Here is the arm's half of a bolted joint on a glass lifter. It sits on the front of a 50.8 mm square arm, centred on it, and lies flat against a 203 mm square plate on the frame. That plate presents four M12 bolts on a 152.4 mm square. The arm goes on upright or at 90 degrees, and it may be used on either half of the frame.

One place on the frame is awkward. A steel band that straps an air tank crosses the joint face there, 12 mm wide and about 33 mm long, standing 0.8 mm proud. Its middle is 72 mm from the plate's centre, level with it, on the left or the right.

The load is 3.1 kN parallel to the joint, 97.5 mm behind it, in any direction. We need 120 a year for outdoor use.

The tank band would hold the two plates 0.8 mm apart, so this plate gets windows for it. Each is 40 × 16 mm, about 3.5 mm longer than the band at each end and 2 mm wider on each side. There are four, 72 mm from the centre on every side, so the plate fits whichever way the arm is turned and on both halves of the frame.

Otherwise it matches its partner: 203 mm square with 8 mm corners and four 13.5 mm holes, which give an M12 bolt 1.5 mm of play. It is S355, cut complete by laser, tumbled and then welded to the arm.

The offset load puts about 1 kN on each of two bolts, 51 mm outside the arm, when it points along the plate's sides. Along a diagonal, one bolt takes 1.4 kN. At the arm's edge, where no side window cuts the section, half the plate's width then bends to 71,000 / 609 = 117 MPa at 6 mm thickness. Under the arm, an end window leaves only 61.5 mm of that half. Even if the whole moment reached it, the stress would be 71,000 / 369 = 192 MPa, against a yield of 355 MPa.

CAD program (build123d, mm):

```python
"""Arm plate. Its windows clear the tank's band when the arm is moved to the innermost plate"""

from build123d import *

PLATE_T = 6
MOUNT, MOUNT_BOLTS = 203, 152.4  # a square pattern: an arm bolts on upright or turned by 90 degrees
VALVE_POST_X = 363
TANK_X = 291
BAND_W = 12
BAND_BACK = 16
CUT = Mode.SUBTRACT
ON_FLOOR = (Align.CENTER, Align.CENTER, Align.MIN)


def rod(d, start, end, mode=Mode.ADD):
    """A round boss, or a round hole, between two points; a number stands for that height on the z axis."""
    start, end = (Vector(0, 0, p) if isinstance(p, (int, float)) else Vector(p) for p in (start, end))
    with Locations(Plane(start, z_dir=end - start)):
        Cylinder(d / 2, (end - start).length, align=ON_FLOOR, mode=mode)


def drill(bores):
    for bore in bores:
        start = Vector(bore.at)
        rod(bore.d, start - bore.along, start + bore.along * bore.depth, CUT)
        if bore.blind:
            with Locations(Plane(start + bore.along * bore.depth, z_dir=bore.along)):
                Cone(bore.d / 2, 0, 0.3 * bore.d, align=ON_FLOOR, mode=CUT)
        if bore.thread:
            rod(bore.thread[0], start - bore.along, start + bore.along * bore.tapped, CUT)


def plate(w, h, t, corner, holes=(), bores=()):
    """A rectangular plate about the origin, with cut holes (x, y, d) and drilled ones."""
    with BuildPart() as part:
        with BuildSketch():
            RectangleRounded(w, h, corner)
            for x, y, d in holes:
                with Locations((x, y)):
                    Circle(d / 2, mode=CUT)
        extrude(amount=t)
        drill(bores)
    return part.part


MOUNT_HOLES = [(sx * MOUNT_BOLTS / 2, sy * MOUNT_BOLTS / 2, 13.5) for sx in (-1, 1) for sy in (-1, 1)]

with BuildPart() as part:
    add(plate(MOUNT, MOUNT, PLATE_T, 8, MOUNT_HOLES))
    with BuildSketch():
        with PolarLocations(VALVE_POST_X - TANK_X, 4):
            RectangleRounded(2 * BAND_BACK + 8, BAND_W + 4, 3)
    extrude(amount=PLATE_T, mode=CUT)

result = part.part
```
